This plate closes the outer end of a twin-belt conveyor and takes the pull of its belt-tensioning screws. Heights are from the floor, widths from the lane's middle.

- It is welded to the ends of two side channels, 3 mm thick, with outer faces at ±245 mm, from 782 to 898 mm high.
- Behind it, two sliding bearing blocks are drawn outward by M6 screws at ±212 mm, 839.5 and 883.5 mm high. Together the four screws pull with about 0.85 kN.
- The line of the pallet guide stays open at the top: 55.8 mm wide, down to 878 mm.
- A loading table docks with two M8 screws at ±200 mm, 764 mm high.
- Nothing may stand above 898 mm, where pallets pass.
- 80 a year.

Half the tension, 425 N, acts on each side, 30 mm from the channel it is welded to. In 6 mm S235, over a strip 44 mm high, that bends the plate with 425 × 30 / 264 = 48 MPa, well within the steel's 235 MPa. A flat plate is therefore enough, and the laser cuts outline and holes in one go.

It is 490 mm wide, flush with the channels, and ends at 898 mm with them. Below, it runs down to 751 mm, 31 mm past the channels, because the docking holes at 764 mm need metal round them.

Four holes of 6.6 mm let the tensioning screws turn freely; their heads bear on the outer face. The docking holes are 9 mm. A notch, 55.8 mm wide and 20 mm deep, keeps the guide's line open, and the corners have a radius of 4 mm.

The model, in FreeCAD:

```python
"""End plate."""

import FreeCAD as App
import Part
from FreeCAD import Vector

X = Vector(1, 0, 0)
BOTH = (-1, 1)
CLEAR = {2: 2.4, 3: 3.4, 4: 4.5, 5: 5.5, 6: 6.6, 8: 9, 10: 11, 12: 13.5}  # ISO 273


def drills(mouths, d, wall):
    return [Part.makeCylinder(d / 2, wall + 1, Vector(*p), X) for p in mouths]


def make_plate(outline, t, holes, radius):
    points = [Vector(0, y, z) for y, z in outline]
    plate = Part.Face(Part.makePolygon(points + points[:1])).extrude(X * t)
    corners = [e for e in plate.Edges if abs(e.CenterOfMass.x - t / 2) < 1e-6]
    return plate.makeFillet(radius, corners).cut(holes)


def symmetric(half):
    return [*half, *[(-x, y) for x, y in half[::-1]]]


SKIN = 2
CONVEYOR_HALF = 245
CONVEYOR_TOP = 898
BULKHEAD_T = 6
BED_TOP = 899
PULLEY_D = 75
AXLE_Z = BED_TOP - PULLEY_D / 2
AXLE_SHOULDER = 203
BLOCK_T = 18
BLOCK_SCREW = 22
GUIDE_FLOOR = 878
KEEL_SIDE = 50
KEEL_PLAY = 0.6
GUIDE_HALF = KEEL_SIDE / 2 + KEEL_PLAY + SKIN
END_PLATE_BOTTOM = 751
BLOCK_SCREWS = [(side * (AXLE_SHOULDER + BLOCK_T / 2), AXLE_Z + up * BLOCK_SCREW) for side in BOTH for up in BOTH]


def guide_notch(top):
    return [(GUIDE_HALF + 0.3, top), (GUIDE_HALF + 0.3, GUIDE_FLOOR)]


outline = symmetric([(CONVEYOR_HALF, END_PLATE_BOTTOM), (CONVEYOR_HALF, CONVEYOR_TOP), *guide_notch(CONVEYOR_TOP)])
docking = drills([(0, side * (CONVEYOR_HALF - 45), END_PLATE_BOTTOM + 13) for side in BOTH], CLEAR[8], BULKHEAD_T)

result = make_plate(outline, BULKHEAD_T, drills([(0, y, z) for y, z in BLOCK_SCREWS], CLEAR[6], BULKHEAD_T) + docking, 4)
Part.show(result)
```
